A robot finger hangs on the output shaft of a small geared drive, and this part closes the gear room and holds the shaft's outer bearing (10 x 19 x 5), which takes 465 N radially. Positions run from the output axis toward the tail, heights from the gear case's face. The case is 46.9 x 24.5, with its nose at -12; it has dowels at (8.5, ±10.2) and M2 threads at (-9.1, ±9.4) and (32.4, ±9.6). The bearing lies 4.55 to 9.55 high. Gear shafts need a 5 H7 bush seat at (13.0, 0.5) and 3 H7 seats at (22.0, -4.3) and (26.8, 2.5), all 2.55 high; a wheel 16.9 across on the first reaches 2.15. From the nose to 10.4 the turning finger root comes down to 5.95, but leaves a round space 22.8 across and 10.65 high about the axis, and at 50 degrees either way its straight heel, 11 from the axis, must land on this part. The mount that holds the drive bears on this part 6.75 high from 29.0 on, before that stays at 8.75 or higher and clear of the same round space, and is screwed through it into the rear threads. We need 120 a year, for a dry hall.

Bearing and bush seats set the gears' centre distances, so I mill the cover from 6061-T6 and cut all seats and dowel holes in one set-up.

The bearing goes in from the gear side, into a tight 18.99 bore, and stops against a lip 0.7 thick, which takes a pull on the shaft. A boss 22 across leaves a 1.5 wall round it and 0.4 to the turning root. The load presses on the seat with only 465 / (19 x 5) = 5 MPa.

From the boss a neck of the same width runs into the thick pad over the tail. Its sides lie 11 from the axis, so the heel lands flat on them at 50 degrees.

The nose screws stand 13.1 from the axis. A 4.5 countersink would cut into the boss, so they are cap screws in 4 mm counterbores, which just clear it. The pad's tail end is stepped down by 2.

The part in FreeCAD (millimetres):

```python
"""Root cover. A neck as wide as the bearing's boss runs from it into the pad. The gear case's face lies at z = 7.75 (CASE_Z), not at 0."""

from math import cos, radians, sin
import FreeCAD as App
import Part
from FreeCAD import Vector

M2, M25, M3, M4 = 2, 2.5, 3, 4
CLEAR = {M2: 2.2, M25: 2.7, M3: 3.4, M4: 4.5}
LEAD_IN = 0.3  # chamfer at seats and spigots
PLAY = 0.1  # between a drive module and what lies round it, and of a plate in its groove
SEAT_PRESS = 0.01
SLIP = 0.03
REAM_STOCK, REAM_ROOM = 0.2, 0.5  # a reamed hole is drilled so much smaller and deeper
WIDTH, LINK = 24.5, 70
NOSE, TAIL = 12, LINK / 2 - PLAY
NOSE_R, TAIL_R = 3.5, 2.5
CASE_Z, FACE_Z, REBATE_Z, PAD_Z = 7.75, 13.3, 14.5, 16.5
SPLICE_L = 12
PAD_FROM, PAD_TO, PAD_R = 10.5, (LINK - SPLICE_L) / 2 - PLAY, 5
TAIL_X, TAIL_Y = 32.4, 9.6
TAIL_HOLES = [(TAIL_X, s * TAIL_Y) for s in (1, -1)]
NOSE_HOLES = [(-9.1, s * 9.4) for s in (1, -1)]
FRONT_DOWELS = [(8.5, s * 10.2) for s in (1, -1)]
DOWEL_D = 2
DOWEL_L = 6
DOWEL_IN = 3.5
STAGES = [(0.5, 10, 42, 2), (0.4, 10, 41, -28), (0.3, 12, 44, 55), (0.3, 8, 44, 199)]
AXES = [(0, 0)]
for _module, _pinion, _wheel, _angle in STAGES:
    _apart = _module * (_pinion + _wheel) / 2
    AXES.append((AXES[-1][0] + _apart * cos(radians(_angle)), AXES[-1][1] + _apart * sin(radians(_angle))))
ARBOR_AXES = AXES[1:4]
CEILING_Z = 10.3
GEAR_ROOM_R = (11.1, 8.75, 7.05)  # round the output gear, the third wheel and the fine wheels
BUSHES = {"Large bush": (4, 5, 6), "Bush": (2, 3, 4)}  # bore, seat (H7), flange
ARBOR_BUSHES = ("Large bush", "Bush", "Bush")
BUSH_L = 1.9
DOWEL_SLIP_D = DOWEL_D + SLIP
LIP_T = 0.7
ROOT_D = 19
ROOT_W = 5
ROOT_Z = 12.3
ROOT_SEAT_D = ROOT_D - SEAT_PRESS
ROOT_FOOT = ROOT_Z + ROOT_W
ROOT_BOSS_D = 22
ROOT_LIP_D = 17
ROOT_FILLET_R = 1.6
NOSE_BORE = (4, 2.1)
UP, DOWN = Vector(0, 0, 1), Vector(0, 0, -1)


def level(points, z):
    return [Vector(x, y, z) for x, y in points]


def bore(shape, points, out, d, depth, lead_in=0):
    """Cuts holes at points, on a face that looks toward out."""
    for p in points:
        shape = shape.cut(Part.makeCylinder(d / 2, depth, p, -out))
        if lead_in:
            shape = shape.cut(Part.makeCone(d / 2 + lead_in, d / 2, lead_in, p, -out))
    return shape


def reamed(shape, points, out, d, depth):
    shape = bore(shape, points, out, round(d - REAM_STOCK, 1), depth + REAM_ROOM)
    return bore(shape, points, out, d, depth)


def upright(shape, z0, z1):
    """The edges that run from z0 to z1."""
    return [e for e in shape.Edges if abs(e.CenterOfMass.z - (z0 + z1) / 2) < 1e-4]


def span(x0, x1, y0, y1, z0, z1, r0=0, r1=0):
    """A block between two corners, its upright edges rounded with r0 at x0 and r1 at x1."""
    block = Part.makeBox(x1 - x0, y1 - y0, z1 - z0, Vector(x0, y0, z0))
    for x, radius in ((x0, r0), (x1, r1)):
        if radius:
            block = block.makeFillet(radius, [e for e in upright(block, z0, z1) if abs(e.CenterOfMass.x - x) < 1e-4])
    return block


def gear_room():
    third, second, first = ARBOR_AXES
    output_r, third_r, fine_r = GEAR_ROOM_R
    height = CEILING_Z - CASE_Z
    room = Part.makeCylinder(output_r, height, Vector(0, 0, CASE_Z))
    return room.multiFuse([
        Part.makeCylinder(third_r, height, Vector(*third, CASE_Z)),
        span(third[0], second[0] + fine_r, second[1] - fine_r, first[1] + fine_r, CASE_Z, CEILING_Z, fine_r, fine_r),
        Part.makeCylinder(fine_r, height, Vector(*first, CASE_Z)),
    ]).removeSplitter()


def gear_cover(pad):
    """The cover without its boss: the gear room with its bushes' seats, the dowels' holes, and the pad with its rebate."""
    cover = span(-NOSE, TAIL, -WIDTH / 2, WIDTH / 2, CASE_Z, FACE_Z, NOSE_R, TAIL_R)
    cover = cover.fuse(pad).removeSplitter()
    cover = cover.cut(span(PAD_TO, TAIL, -WIDTH / 2, WIDTH / 2, REBATE_Z, PAD_Z))
    cover = cover.cut(gear_room())
    for point, name in zip(ARBOR_AXES, ARBOR_BUSHES):
        cover = reamed(cover, [Vector(*point, CEILING_Z)], DOWN, BUSHES[name][1], BUSH_L)
    cover = reamed(cover, level(FRONT_DOWELS, CASE_Z), DOWN, DOWEL_SLIP_D, DOWEL_L - DOWEL_IN + 0.3)
    return bore(cover, level(TAIL_HOLES, REBATE_Z), UP, CLEAR[M2], REBATE_Z - CASE_Z)


r = ROOT_BOSS_D / 2
pad = span(PAD_FROM, TAIL, -WIDTH / 2, WIDTH / 2, FACE_Z, PAD_Z, PAD_R, TAIL_R)
pad = pad.multiFuse([
    Part.makeCylinder(r, PAD_Z - FACE_Z, Vector(0, 0, FACE_Z)),
    span(0, PAD_FROM + PAD_R, -r, r, FACE_Z, PAD_Z),
]).removeSplitter()
# the corners where the neck runs into the pad
corners = [
    e for e in upright(pad, FACE_Z, PAD_Z)
    if e.CenterOfMass.x > PAD_FROM and abs(abs(e.CenterOfMass.y) - r) < 1e-3
]
pad = pad.makeFillet(ROOT_FILLET_R, corners)

cover = gear_cover(pad)
boss = Part.makeCylinder(r, ROOT_FOOT + LIP_T - PAD_Z, Vector(0, 0, PAD_Z))
cover = cover.fuse(boss).removeSplitter()
cover = bore(cover, [Vector(0, 0, CEILING_Z)], DOWN, ROOT_SEAT_D, ROOT_FOOT - CEILING_Z, LEAD_IN)
cover = bore(cover, [Vector(0, 0, ROOT_FOOT)], DOWN, ROOT_LIP_D, LIP_T)
cover = bore(cover, level(NOSE_HOLES, FACE_Z), UP, *NOSE_BORE)
cover = bore(cover, level(NOSE_HOLES, FACE_Z), UP, CLEAR[M2], FACE_Z - CASE_Z)

result = cover.removeSplitter()
Part.show(result)
```
